- Holds a wheel's bearings at their distance from the leg that carries the axle. It stands still while the hub turns round it.
- Datum: the leg's face, with distances along the axle.
- Axle: 5.98 mm.
- Leg: aluminium, with a 6 mm bore chamfered to 6.6 at the face.
- First bearing: its inner ring starts at 7.7 mm and is 8.2 across. Nothing still may touch the outer ring.
- Hub: from 5 to 7.7 mm it surrounds the axle with a bore of 11.4.
- An M4 screw in the axle's end clamps bearings, spacer and leg together, up to 3 kN.
- Water and grit get in here.
- 240 a year.

One end presses on soft aluminium and the other may touch only a narrow bearing ring, so the two ends differ. The body is 10 mm across. At 3 kN that puts 68 MPa on the leg round its chamfered hole, where an 8 mm foot would put 187. It still passes the hub's 11.4 mm bore with 0.7 mm all round.

The other end tapers to a nose of 8 mm, inside the inner ring's 8.2, so it can't rub on the outer ring. The nose is the weakest section: 3000 N on 21 mm² is 143 MPa, which 303 stainless bears.

It is turned from bar and parted off at 7.7 mm. The bore is 6.1, so it slides on freely; the clamped faces hold it square.

The model, in build123d:

```python
"""Wheel spacer."""

from build123d import *

PIN = 6
WHEEL_GAP = 5
POLE_T = 4.5
MAGNET_T = 6
CAP_T = 2
CAP_PLAY = 0.3
WHEEL_BEARING = (6, 13, 5, 8.2)  # 686: bore, outside, width, inner ring
SPACER_D = 10
SPACER_NOSE = 8
WHEEL_W = 2 * POLE_T + MAGNET_T
HUB_L = WHEEL_W - CAP_T - CAP_PLAY
HUB_SEAT = HUB_L - 2 * WHEEL_BEARING[2]


def turned(*points):
    """A half section (radius, z) for revolving about Z."""
    with BuildSketch(Plane.XZ) as section:
        Polygon(*points, align=None)
    return section.sketch


SPACER_L = WHEEL_GAP + HUB_SEAT
SPACER_SECTION = [(PIN / 2 + 0.05, 0), (SPACER_D / 2, 0), (SPACER_D / 2, SPACER_L - 1.5), (SPACER_NOSE / 2, SPACER_L - 0.5),
                  (SPACER_NOSE / 2, SPACER_L), (PIN / 2 + 0.05, SPACER_L)]

with BuildPart() as spacer:
    revolve(turned(*SPACER_SECTION), Axis.Z)

result = spacer.part
```
